- Lines the hollow first axis of a hanging robot arm. Cables pass inside; gear oil stays outside.
- Datum: a shoulder in the turning column, facing up. Above it the column has a bore of nominally 70 mm, 35 mm deep, finished to suit this piece.
- Higher up, a hollow gear shaft with a 76 mm bore turns round it at up to 1,490 rpm.
- That shaft carries a 70 × 85 × 8 lip seal, which runs on this piece 190 to 198 mm above the shoulder.
- The bundle of 13 leads is 60 mm across and twists by half a turn each way.
- No load but its own weight and the seal's drag.
- 40 a year.

Between a 60 mm bundle and a 76 mm spinning bore there is room only for a thin tube. I take precision steel tube, C45, with an outside of 69.9 mm and a bore of 64 mm. That leaves 2 mm round the leads and 3 mm to the gear shaft.

The seal's lip rubs at π × 0.07 m × 1,490/60 = 5.5 m/s, which would wear a groove in soft steel. So the tube is induction-hardened under the seal, and ground.

It is 204 mm long and ends 6 mm beyond the seal. A lead-in at the end must help the lip over the edge, for the tube goes up into the seal from the oil side, against the lip. A 0.5 mm chamfer is too small for that: it would leave the end at 68.9 mm, where a 70 mm seal wants about 66 mm. So the upper end has a smooth cone instead, from 69.9 down to 66 mm over the last 3.5 mm. That is 29° to the axis, and stays clear of the seal.

The lower 35 mm are pressed into the column, whose bore is made 0.04 mm smaller. That closes the oil's way there without a second seal. The tube's weight rests on the shoulder, so it can't creep out. It needs no other feature.

CAD program (OpenSCAD, mm):

```openscad
// Cable tube, drawn upside down: z points down, and the end at z = 330 stands on the column's shoulder.

$fn = 180;

lead_in = 0.5;  // chamfer on spigots, bores and shaft ends
cable_bore = 70;
cable_boss_z = 336;

// keeps the leads off the gear shaft, and the oil in
tube_d = cable_bore - 0.1;
tube_bore = cable_bore - 6;
tube_top = 126;
tube_foot = cable_boss_z - 6;

// helps the seal's lip over the upper end: the diameter there, and the cone's length
seal_cone_d = 66;
seal_cone_length = 3.5;

module cable_tube() {
    r = tube_d / 2;
    bore_r = tube_bore / 2;

    rotate_extrude()
        polygon([
            // outside, from the seal cone to the foot
            [seal_cone_d / 2, tube_top],
            [r, tube_top + seal_cone_length],
            [r, tube_foot - lead_in],
            [r - lead_in, tube_foot],
            // bore, with a lead-in at each end
            [bore_r + lead_in, tube_foot],
            [bore_r, tube_foot - lead_in],
            [bore_r, tube_top + lead_in],
            [bore_r + lead_in, tube_top]
        ]);
}

cable_tube();
```
